A vertical thruster hangs in the deck of an underwater vehicle. One part must carry its pod in the middle of the duct, guide water in and hold the duct's nozzle. The datum is the thruster's axis and the nozzle's front face; "ahead" is against the flow.

- The pod, 50 mm across, ends at the datum face. A 28 mm boss stands 7 mm beyond.
- Four M2.5 screws on a 45 mm circle, at 0, 90, 180 and 270 degrees, hold the pod. Its own screw heads, 4.7 mm across, lie between them and must stay free.
- The nozzle is 118 mm outside and 93 inside at the face, and is joined for good. Its hollow starts at 96.6 mm.
- The propeller turns from 9 mm behind the face.
- The deck's top lies 4 mm ahead of the face. Its hole is 119 mm, with M5 threads on a 134 mm circle at 45 degrees.
- Thrust 100 N onto the deck, 64 N off it; torque 1 N m.
- Sea water; 250 a year.

Thin struts, a rounded lip and a hub in one piece suit moulding, and PP-GF30 is stiff, takes up hardly any water and welds to a nozzle of the same plastic. With 250 a year to carry the tool, every feature draws along the axis, so it needs no slides.

Four struts cross the 19 mm between hub and lip. Each is 10 mm deep along the thrust and 2.4 to 4 mm wide, thickest at the parting. Only the 7 mm ahead of the face join the lip. At 25 N each, that root sees about 25 x 19 / 24 mm³ = 20 MPa even as a plain cantilever, well under the 70 MPa or so at which PP-GF30 breaks.

The lip is 9 mm deep, with 5 mm radii that lead the water in. It is cored from the weld face to walls of about 3 mm, so that it cools evenly. A 2 mm rib enters the nozzle's hollow and centres it for welding.

Four ears, 4 mm thick, rest on the deck, so the strongest thrust presses them down. The hub has 5 mm holes over the pod's own screws.

The model, in CadQuery:

```python
"""Well ring. Of the vertical thruster, which hangs in the deck by four ears. z runs with the flow, and the datum face lies at z = 71."""

import cadquery as cq

POD_R = 25
POD_SCREW_R = 22.5
TAIL_END = 78
NOZZLE_R = 59
THROAT_R = 46
LIP_FRONT = 62
NOZZLE_Z = 71
EAR_R, EAR_T, STRUT_HUB, STRUT_W, STRUT_SKIRT, SKIRT_R = 67, 4, 3, 4, 8, 27.5
CLEAR = {2.5: 2.9, 5: 5.5}


def turned(*corners):
    """Revolves a profile of (radius, z) about z."""
    return cq.Workplane("XZ").polyline(corners).close().revolve(360, (0, 0, 0), (0, 1, 0))


def lip_hollow():
    hollow = turned((NOZZLE_R - 3, NOZZLE_Z), (NOZZLE_R - 3.3, LIP_FRONT + 3), (THROAT_R + 4, LIP_FRONT + 3), (THROAT_R + 3.7, NOZZLE_Z))
    return hollow.faces("<Z").edges().fillet(2.4)


inner, face = THROAT_R + 0.5, NOZZLE_Z

lip = turned((inner, face), (inner + 0.6, LIP_FRONT), (NOZZLE_R - 0.6, LIP_FRONT), (NOZZLE_R, face))
lip = lip.faces("<Z").edges().fillet(5).cut(lip_hollow())
spigot = turned((inner + 2, face), (inner + 3.2, face), (inner + 3.1, face + 2), (inner + 2.1, face + 2))  # locates the nozzle
hub = turned((14.1, face), (POD_R + 0.15, face), (POD_R + 0.3, face - STRUT_SKIRT), (SKIRT_R - 0.2, face - STRUT_SKIRT), (SKIRT_R, face), (SKIRT_R - 0.1, face + STRUT_HUB), (17, face + STRUT_HUB), (16, TAIL_END), (14.3, TAIL_END))

# one strut and one ear, along +x
across = cq.Workplane("YZ", origin=(SKIRT_R - 1, 0, 0))
strut_front = (
    across.polyline([(1.2, face - STRUT_SKIRT + 1), (STRUT_W / 2, face), (-STRUT_W / 2, face), (-1.2, face - STRUT_SKIRT + 1)])
    .close()
    .extrude(inner + 3 - SKIRT_R + 1)
)
strut_back = (
    across.polyline([(STRUT_W / 2, face), (1.2, face + STRUT_HUB), (-1.2, face + STRUT_HUB), (-STRUT_W / 2, face)])
    .close()
    .extrude(inner - 0.5 - SKIRT_R + 1)
)
ear_outline = (
    cq.Sketch()
    .polygon([(NOZZLE_R - 2.5, -9), (EAR_R + 7, -6), (EAR_R + 7, 6), (NOZZLE_R - 2.5, 9), (NOZZLE_R - 2.5, -9)])
    .vertices(">X")
    .fillet(5)
)
ear = (
    cq.Workplane(cq.Plane(origin=(0, 0, face), xDir=(1, 0, 0), normal=(0, 0, -1)))
    .placeSketch(ear_outline)
    .extrude(EAR_T, taper=1)
    .moveTo(EAR_R, 0)
    .circle(CLEAR[5] / 2)
    .cutBlind(EAR_T)
)

part = lip.union(spigot).union(hub)
for angle in range(45, 360, 90):
    for piece in (strut_front, strut_back, ear):
        part = part.union(piece.rotate((0, 0, 0), (0, 0, 1), angle))

datum = cq.Workplane("XY", origin=(0, 0, face))
duct_screws = datum.polarArray(POD_SCREW_R, 0, 360, 4).circle(CLEAR[2.5] / 2).extrude(STRUT_HUB)
cap_screws = datum.polarArray(POD_SCREW_R, 45, 360, 4).circle(5 / 2).extrude(STRUT_HUB)
part = part.cut(duct_screws)
part = part.cut(cap_screws)  # clear of the pod's own screws, so that the duct comes off without opening the pod

result = part
```
